- Tool mount of a classroom robot's wrist: it turns with the roll servo and carries a gripper or another kit tool.
- Datum: the middle of its rear end face, which lies 8 mm below the roll axis.
- Rear: a plate held by two M4 screws, 8 mm either side of centre, which enter the end by 5.7 mm.
- Top: the tool lies 4 mm above the datum. Two M4 bolts pass right through from above, 8 mm either side of centre and 8 mm ahead of the rear face.
- Kit parts should also fix to the top with a single M4 screw anywhere along the centre line.
- Room: a servo hangs from the tool, starting 16.1 mm ahead.
- Load: 0.05 N m of bending, 0.12 N m when stalled; screws are changed often.
- 1,000 a year, for indoor use.

Screws that pupils undo again and again need metal threads, so this is aluminium 6063-T6. The "anywhere along the centre line" screw asks for a slot of constant section, which an extrusion gives. The slot is 6 mm deep, and its ribs leave 3.3 mm between their crests, the size of an M4 tapping hole. Ribs 1 mm apart and level on both walls wouldn't take an M4 screw: its thread climbs 0.7 mm a turn, so it would jam or strip them. These are therefore 60° ribs, 0.4 mm high and 0.7 mm apart, with one wall's set 0.35 mm above the other's, in a slot 4.1 mm wide.

The section is 24 × 8 mm, sawn to 16 mm so that it just clears the servo. Two 4.2 mm holes pass through it for the tool's bolts.

The end threads lie on the same lines as those bolts and run into their holes. The bolt hole's edge is 5.9 mm from the end face, and the rear screws enter 5.7 mm, so they stop 0.2 mm short of it. Longer screws would foul the bolts.

After facing, drilling and tapping, the beam is tumbled and anodised blue.

CAD program (build123d, mm):

```python
"""Beam. z = 0 is its front end and y points up; the brief's datum, on the rear face, is at (0, 0, 16)."""

from build123d import *

GRID = 8
M4_HOLE = 4.2
M4 = 4
BEAM_W = 24
BEAM_H = 8
BEAM_L = 16
BEAM_R = 0.4
BEAM_SLOT_W = 4.1  # between its walls
BEAM_SLOT_DEPTH = 6
BEAM_RIB = 0.4  # height
BEAM_RIB_PITCH = 0.7  # as the M4 thread
BEAM_RIBS = 7  # on each wall
BEAM_THREAD_L = 8
BEAM_TAP_DRILL = 3.3
BEAM_DRILL_L = 12


def beam_section():
    """The beam's extruded section: its ribbed slot takes an M4 screw anywhere along it."""
    rib_half_w = BEAM_RIB / 3**0.5  # at the wall, for 60° ribs
    with BuildSketch() as section:
        RectangleRounded(BEAM_W, BEAM_H, BEAM_R)
        with Locations((0, BEAM_H / 2)):
            Rectangle(BEAM_SLOT_W, 2 * BEAM_SLOT_DEPTH, mode=Mode.SUBTRACT)
        for side in (-1, 1):  # the right wall's ribs stand half a pitch above the left's, to follow the thread
            with Locations((side * BEAM_SLOT_W / 2, (BEAM_H - BEAM_SLOT_DEPTH + side * BEAM_RIB_PITCH / 2) / 2)), GridLocations(0, BEAM_RIB_PITCH, 1, BEAM_RIBS):
                Polygon((BEAM_RIB, 0), (0, rib_half_w), (-BEAM_RIB, 0), (0, -rib_half_w), align=None)
    return section.sketch


with BuildPart() as beam:
    extrude(beam_section(), BEAM_L)
    with Locations((0, 0, BEAM_L)), GridLocations(2 * GRID, 0, 2, 1):
        Hole(BEAM_TAP_DRILL / 2, BEAM_DRILL_L)
        Hole(M4 / 2, BEAM_THREAD_L)
    with Locations(Plane.XZ.shift_origin((0, 0, BEAM_L / 2))), GridLocations(2 * GRID, 0, 2, 1):
        Hole(M4_HOLE / 2)

result = beam.part
```
